This part closes the front of a small servo motor, bolts it to the machine and holds the front bearing. Depths run rearward from the mounting face.

- Machine: 60 mm square flange, 50 h7 pilot at most 3 mm high, four M5 screws on a 70 mm circle.
- Shaft: 14 mm, with a lip seal 25 mm outside and 5 mm wide, and a circlip 21.3 mm across at 5.5 to 6.5 mm.
- Bearing: 35 mm outside, from 6.5 to 17.5 mm. It carries 320 N across and 150 N along. A flat plate, 48 mm across, clamps its outer ring with three M3 screws on a 42 mm circle.
- Housing: starts at 6.5 mm, bore 54.6 mm, sealed by a 53 × 1 O-ring. Its four M3 threads lie 27 and 17 mm from the centre lines; no screw head may touch the machine.
- IP65; 50,000 a year.

The bearing, seal, pilot and housing must run true to each other, so I die-cast the shield in A380 with 0.5 mm of stock and turn those seats.

The bearing seat ends at 17.35 mm. The ring stands 0.15 mm proud, so the plate clamps the ring and not the casting. In front, a 2 mm web parts the seal from a pocket that clears the circlip.

Between the seal boss and the pilot a groove runs back to the mounting face. It leaves 6.5 mm of metal in front of the bearing's shoulder instead of 9.5 mm, a thick lump that would cast badly. Six ribs, 2.6 mm wide, tie the bearing hub to the rim, and three bosses carry the plate's threads.

The spigot is 4.5 mm long, with an O-ring groove 0.8 mm deep that squeezes the 1 mm cord by a fifth. Pockets 3.5 mm deep sink the 3 mm screw heads 0.5 mm below the mounting face and leave 3 mm of flange under them.

The part in build123d (millimetres):

```python
"""Front shield."""

from math import copysign, cos, hypot, radians, sin, tan
from build123d import *

STOCK = 0.5  # on cast faces that are machined
DRAFT, CAST_FILLET = 1, 0.55
LEAD_IN = 0.5
SPIGOT_PLAY = 0.03
SEAT_FIT = 0.01  # H7, over the bearing's outside
H7 = 0.02  # pilot under its size
PITCH = {2: 0.4, 2.5: 0.45, 3: 0.5, 5: 0.8}
DRILL_POINT = 118
DRILL_PAST = 3  # pitches of plain hole under a thread
M3_CLEAR = 3.4
OUTSIDE = 45  # a radius beyond every corner
FRAME = 60
HALF = FRAME / 2
TIE_SCREW = (27, 17)
TIE_POCKET = 7
SPIGOT_D = 54.6
SPIGOT_L = 4.5
SPIGOT_TIP = 1
RING_GROOVE = 1.3
RING_DEPTH = 0.8
RING_FROM = 1.8
FLANGE_T, FLANGE_R = 6.5, 4
PILOT_D, PILOT_H = 50, 3
MOUNT_PCD, MOUNT_HOLE = 70, 5.5
TIE_SEAT, POCKET_MOUTH_R = 3.5, 1
BOSS_D, BOSS_H, FACE_GROOVE_D = 30, 2.5, 41
SEAL_D, SEAL_W, SEAL_STOP_D = 25, 5, 21
FRONT_BEARING = (15, 35, 11, 21.4)  # 6202: bore, outside, width, inner ring
FRONT_BEARING_AT = 6.5
RETAINER_AT = FRONT_BEARING_AT + FRONT_BEARING[2]
RETAINER_NIP = 0.15  # the outer ring stands proud, so that the retainer clamps it
FRONT_HUB_AT = RETAINER_AT - RETAINER_NIP
RETAINER_THREAD = 7.5
INNER_SCREW_R = 21  # radius of the circle of the retainer's screws
RIB_W, RIB_TOP, FRONT_WEB, SCREW_BOSS_D = 2.6, 10, 3.5, 7.4


def turned_by(corner, angle):
    x, y, a = corner[0], corner[1], radians(angle)
    return (x * cos(a) - y * sin(a), x * sin(a) + y * cos(a), *corner[2:])


def around(corners, count, start=0):
    return [turned_by(c, start + k * 360 / count) for k in range(count) for c in corners]


def outline(corners, plane=Plane.XY):
    with BuildSketch(plane) as sketch:
        with BuildLine():
            Polyline([c[:2] for c in corners], close=True)
        make_face()
        for x, y, radius in (c for c in corners if len(c) == 3):
            fillet(sketch.vertices().sort_by_distance((x, y, 0))[0], radius)
    return sketch.sketch


def half_section(corners):
    return outline(corners, Plane.XZ)


def ring(outside, bore, z=0):
    with BuildSketch(Plane.XY.offset(z)) as sketch:
        Circle(outside / 2)
        Circle(bore / 2, mode=Mode.SUBTRACT)
    return sketch.sketch


def drafted(sketch, amount, angle):
    """A sketch across z, extruded so that it narrows away from its plane."""
    with BuildPart() as prism:
        extrude(sketch, abs(amount), dir=(0, 0, amount))
        sides = [face for face in prism.faces() if abs(face.normal_at().Z) < 0.01]
        draft(sides, Plane((0, 0, sketch.bounding_box().center().Z), z_dir=(0, 0, amount)), angle)
    return prism.part


def pad(width, length, radius, centre):
    with BuildSketch(Plane(centre)) as sketch:
        RectangleRounded(width, length, radius)
    return sketch.sketch


def point_length(d):
    return d / 2 / tan(radians(DRILL_POINT / 2))


def drilled(d, depth):
    """A blind hole down from z = 0, with the drill's point."""
    with BuildPart() as cutter:
        revolve(half_section([(0, 0), (d / 2, 0), (d / 2, -depth), (0, -depth - point_length(d))]))
    return cutter.part


def tapped(d, depth):
    with BuildPart() as cutter:
        add(drilled(d - PITCH[d], depth + DRILL_PAST * PITCH[d]))
        Cylinder(d / 2, depth, align=HANGING)
    return cutter.part


def on_face(points, z, front=False):
    """Places on a face across the axis, looking to the rear or to the front."""
    return [Pos(x, y, z) * (FLIP if front else Location()) for x, y in points]


def spigot_profile(face, way):
    r, tip = (SPIGOT_D - SPIGOT_PLAY) / 2, face + way * SPIGOT_L
    return [(r - LEAD_IN, tip), (r, tip - way * LEAD_IN), (r, face), (OUTSIDE, face)]


def spigot_cut(face, way):
    """What the lathe takes round a spigot: its tip, its side, the joint face and the O-ring groove."""
    tip, inner = face + way * SPIGOT_L, SPIGOT_D / 2 - SPIGOT_TIP
    with BuildPart() as cutter:
        revolve(half_section([(inner, tip), *spigot_profile(face, way), (OUTSIDE, tip + way), (inner, tip + way)]))
        extrude(ring(SPIGOT_D + 1, SPIGOT_D - 2 * RING_DEPTH, face + way * RING_FROM), way * RING_GROOVE)
    return cutter.part


def bearing_seat(bearing, mouth, floor):
    r = (bearing[1] + SEAT_FIT) / 2
    return [(r + LEAD_IN, mouth), (r, mouth + copysign(LEAD_IN, floor - mouth)), (r, floor)]


def bore_section(profile):
    return half_section([(0, profile[0][1]), *profile, (0, profile[-1][1])])


def inside_corners(part, r_from, r_to, above):
    return [e for e in part.edges() if r_from < hypot((e @ 0.5).X, (e @ 0.5).Y) < r_to and (e @ 0.5).Z > above and e.is_interior]


def tie_pocket(floor, way, to_channel=False):
    """A drafted pocket for a screw head, open to the edge; to_channel, not used here, opens it toward the corner too."""
    x, y, r = *TIE_SCREW, TIE_POCKET / 2
    with BuildSketch(Plane((x + r, y, floor + way * 6))) as mouth:
        SlotCenterToCenter(2 * r, TIE_POCKET + 0.2)
        if to_channel:
            Rectangle(mouth.sketch.bounding_box().size.X, TIE_POCKET, align=(Align.CENTER, Align.MIN))
    return drafted(mouth.sketch, -way * 6, 3)


HANGING = (Align.CENTER, Align.CENTER, Align.MAX)
FLIP = Rot(0, 180, 0)
TIE_SCREWS = around([TIE_SCREW], 4)
MOUNT_HOLES = around([(MOUNT_PCD / 2, 0)], 4, 45)
RETAINER_SCREWS = BRAKE_SCREWS = around([(INNER_SCREW_R, 0)], 3, 90)
PILOT_PROFILE = [((PILOT_D - H7) / 2 - 0.3, -PILOT_H), ((PILOT_D - H7) / 2, 0.3 - PILOT_H), ((PILOT_D - H7) / 2, 0), (OUTSIDE, 0)]
SEAL_SEAT = [(SEAL_D / 2 + 0.3, -BOSS_H), (SEAL_D / 2, 0.6 - BOSS_H), (SEAL_D / 2, SEAL_W - BOSS_H)]
FRONT_SEAT = bearing_seat(FRONT_BEARING, FRONT_HUB_AT, FRONT_BEARING_AT)


def front_shield_casting():
    pilot, groove, boss, seal = PILOT_D / 2, FACE_GROOVE_D / 2, BOSS_D / 2, SEAL_D / 2
    spigot, seat = SPIGOT_D / 2, FRONT_BEARING[1] / 2
    back, tip, top = FLANGE_T + STOCK, FLANGE_T + SPIGOT_L, FRONT_HUB_AT + STOCK
    shoulder, stop, root = FRONT_BEARING_AT + STOCK, SEAL_W - BOSS_H - STOCK, FRONT_WEB - 0.5
    face = [(seal - 0.4, -BOSS_H), (boss - 0.1, -BOSS_H, 0.5), (boss + 0.2, 0, 1), (groove - 0.3, 0, 1), (groove, -PILOT_H, 0.4),
            (pilot + 0.4, -PILOT_H), (pilot + 0.6, -STOCK)]
    rim = [(spigot + 0.6, back), (spigot + 0.4, tip), (spigot - 3.3, tip), (spigot - 3.8, FRONT_WEB, 0.9)]
    hub = [(seat + 3.3, FRONT_WEB, 0.9), (seat + 2.6, top), (seat - 0.3, top), (seat - 0.8, shoulder, 0.8), (seat - 2, shoulder),
           (seat - 2.3, stop + 2.5, 0.8), (SEAL_STOP_D / 2 + 0.3, stop + 2.5), (SEAL_STOP_D / 2, stop), (seal - 0.7, stop)]
    with BuildPart() as casting:
        add(drafted(pad(FRAME, FRAME, FLANGE_R, (0, 0, back)), -back - STOCK, 1.5 * DRAFT))
        Cylinder(pilot, 3 * back, mode=Mode.SUBTRACT)
        revolve(half_section(face + rim + hub))
        with PolarLocations(seat + 4.7, 6):  # ribs from hub to rim
            add(drafted(pad(7, RIB_W, 0.5, (0, 0, root)), RIB_TOP - root, 3))
        with PolarLocations(INNER_SCREW_R + 0.5, len(RETAINER_SCREWS), 90):  # bosses for the retainer
            add(drafted(pad(SCREW_BOSS_D, SCREW_BOSS_D, 1.2, (0, 0, root)), top - root, 2.5))
        fillet(inside_corners(casting.part, seat + 2, spigot - 2.8, root), CAST_FILLET)
        with PolarLocations(0, 4):
            add(tie_pocket(TIE_SEAT, -1), mode=Mode.SUBTRACT)
        upright = casting.edges().filter_by(GeomType.LINE).filter_by_position(Axis.Z, 0, TIE_SEAT / 2)
        fillet(upright.filter_by(lambda e: max(abs((e @ 0.5).X), abs((e @ 0.5).Y)) > HALF - 1), POCKET_MOUTH_R)
    return casting.part


with BuildPart() as shield:
    add(front_shield_casting())
    revolve(half_section([*PILOT_PROFILE, (OUTSIDE, -PILOT_H)]), mode=Mode.SUBTRACT)
    add(spigot_cut(FLANGE_T, 1), mode=Mode.SUBTRACT)
    split(bisect_by=Plane.XY.offset(FRONT_HUB_AT), keep=Keep.BOTTOM)
    revolve(bore_section(FRONT_SEAT), mode=Mode.SUBTRACT)
    revolve(bore_section(SEAL_SEAT), mode=Mode.SUBTRACT)
    with Locations(MOUNT_HOLES):
        Hole(MOUNT_HOLE / 2)
    with Locations(TIE_SCREWS):
        Hole(M3_CLEAR / 2)
    with Locations(on_face(RETAINER_SCREWS, FRONT_HUB_AT)):
        add(tapped(3, RETAINER_THREAD), mode=Mode.SUBTRACT)

result = shield.part
```
